The battery of a household floor robot is changed from below. This door closes its bay and carries the pack, which weighs 150 g. The user may open it only with a screwdriver.

Origin on the floor under the robot's centre, front at -y:

- The underside is at z 10. The opening has corners at (±42.6, -47.7), (±42.6, -77.2) and (±20, -84.3). A round caster recess of radius 24 about (0, -102) cuts into its front edge.
- The pack stands on the door at z 12.
- Two seats at z 13.5 with pilot holes for 2.2 tapping screws (head 4.2 x 1.8), at (±18.5, -79).
- The rear rim has two windows 9 wide at x ±25. Behind y -47.7 its top is at z 14.2.
- Nothing may stand below z 10, where sills scrape.
- 50,000 a year.

Two screws at the front are enough if the rear edge hooks in by itself. The door is a flat ABS plate 2 thick, which fills the height between the underside and the pack. It is 84.6 x 36 with 0.3 of play all round, and an arc at the front follows the caster recess.

At the rear, two tabs 8 wide rise through the windows and reach 1.8 beyond the plate's edge at z 14.3. They overlap the rim by 1.5 and carry the pack's weight there. The user tilts the door in, then closes it.

At the screws, pads of 8 mm reach up to the seats at z 13.5. The heads sink into 5 mm holes 2 deep, so they stay 0.2 above the underside, and 1.5 of plastic is clamped under each.

It is injection moulded. The tabs' hooks lie wholly outside the plate's outline, so the mould can reach under them from below and needs no slide.

CAD program (CadQuery, mm):

```python
"""Battery hatch."""

import cadquery as cq

CLEAR_S = 2.4
FLOOR = 10
HATCH, HATCH_R = [(42.3, -48), (42.3, -77), (20, -84)], 2
HATCH_T, HATCH_SCREW, HATCH_SEAT, TAB_X, TAB_W = 2, (18.5, -79), 13.5, 25, 8
BAY_FLOOR = 14.2
CASTER_Y = -102
CASTER_R = 24


def pair(x, y):
    return [(x, y), (-x, y)]


def symmetric(points):
    return [*points, *((-x, y) for x, y in reversed(points))]


edge = HATCH[0][1]
top = FLOOR + HATCH_T

hatch = (
    cq.Workplane("XY", origin=(0, 0, FLOOR))
    .polyline(symmetric(HATCH))
    .close()
    .extrude(HATCH_T)
    .edges("|Z")
    .fillet(HATCH_R)
)
caster = cq.Workplane("XY", origin=(0, CASTER_Y, FLOOR)).circle(CASTER_R).extrude(HATCH_T)
bosses = (
    cq.Workplane("XY", origin=(0, 0, top))
    .pushPoints(pair(*HATCH_SCREW))
    .circle(4)
    .extrude(HATCH_SEAT - top)
)
hatch = hatch.cut(caster).union(bosses)

# Cored holes with a lead-in at the mouth.
screw_hole = (
    cq.Workplane("XZ")
    .polyline([
        (0, FLOOR),
        (5 / 2 + 0.3, FLOOR),
        (5 / 2, FLOOR + 0.3),
        (5 / 2, FLOOR + 2),
        (CLEAR_S / 2 + 0.1, FLOOR + 2),
        (CLEAR_S / 2, FLOOR + 2 + 0.1),
        (CLEAR_S / 2, HATCH_SEAT),
        (0, HATCH_SEAT),
    ])
    .close()
    .revolve(360, (0, 0), (0, 1))
)
for x, y in pair(*HATCH_SCREW):
    hatch = hatch.cut(screw_hole.translate((x, y, 0)))

hook = [
    (edge - 2.2, FLOOR + 1),
    (edge, FLOOR + 1),
    (edge, FLOOR + HATCH_T),
    (edge + 0.15, BAY_FLOOR + 0.1),
    (edge + 1.8, BAY_FLOOR + 0.1),
    (edge + 1.8, BAY_FLOOR + 1.3),
    (edge - 1.6, BAY_FLOOR + 1.5),
]
for x in (TAB_X, -TAB_X):  # tabs hook over the floor
    tab = cq.Workplane("YZ", origin=(x, 0, 0)).polyline(hook).close().extrude(TAB_W / 2, both=True)
    hatch = hatch.union(tab)

result = hatch
```
